At the top of a pallet stacker's mast, two upright channel rails must be kept parallel while a loaded carriage pushes on each with rollers, 13 kN at a time, and sideways with up to 2 kN. The rails' outer faces are 610 mm apart, and they end 2,070 mm above the floor. A flat tie, 15 mm thick, is welded across their front faces from 1,960 mm up to their tops. A frame whose top is at 1,650 mm stands from 30 to 110 mm ahead of the rails' front faces. The axis of the chain sheaves between the rails rises to 1,945 mm, and fitters want to see the sheaves from the front. The mast, about 300 kg with its carriage, is hoisted by this part during assembly. The series is 60 a year, one on each mast.

The flat tie holds the rails' distance, but alone it would let them twist. This plate is folded into a U that laps the outside of both rails by 55 mm and stands 95 mm ahead of them, so that with the rails and the tie it forms a deep frame. It is 8 mm S355, laser-cut, with two bends of 12 mm inside radius. It reaches from 1,658 mm, 8 mm clear of the frame below, to the rails' tops.

A window of 270 x 260 mm, with 35 mm corners so that no notch starts a crack, shows the sheaves and chains as they near the top of the lift.

Two 30 mm holes near the upper corners take shackles. With 55 mm of plate above each, half the mast shears it with 1,470 N / (2 x 55 x 8 mm) = 1.7 MPa. They keep 28 mm from the bends.

The model, in CadQuery:

```python
"""Head plate. Stands forward over the frame, and laps the outside of both rails.

z counts from the floor. y runs rearward, and the rails' front faces lie at y = 825.
"""

import cadquery as cq

PLATE = 8
PLATE_BEND = 12  # inside radius in 8 mm plate
SIDES = (-1, 1)
MAST_HALF = 305
MAST_TOP = 2070
HEAD_FRONT, HEAD_REAR, HEAD_BOTTOM, HEAD_WINDOW = 730, 880, 1658, (270, 260, 1810, 35)  # window: width, height, centre, corner
LIFTING_HOLES = [(s * 250, 2000, 30) for s in SIDES]  # x, z, diameter


def bent_block(half, front, radius):
    """A block from front to the plate's rear edge, with its front upright edges rounded."""
    return (
        cq.Workplane("XY", origin=(0, front, HEAD_BOTTOM))
        .box(2 * half, HEAD_REAR - front, MAST_TOP - HEAD_BOTTOM, centered=(True, False, False))
        .edges("|Z and <Y")
        .fillet(radius)
    )


width, height, centre, corner = HEAD_WINDOW
half = MAST_HALF + PLATE
plate = bent_block(half, HEAD_FRONT, PLATE_BEND + PLATE).cut(
    bent_block(MAST_HALF, HEAD_FRONT + PLATE, PLATE_BEND)
)

# plates that stand across the vehicle are drawn in x and z, and extruded toward +y
window = (
    cq.Workplane("XZ")
    .center(0, centre)
    .rect(width, height)
    .extrude(-HEAD_REAR)
    .edges("|Y")
    .fillet(corner)
)
plate = plate.cut(window)
for x, z, d in LIFTING_HOLES:
    plate = plate.cut(cq.Workplane("XZ").center(x, z).circle(d / 2).extrude(-HEAD_REAR))

result = plate
```
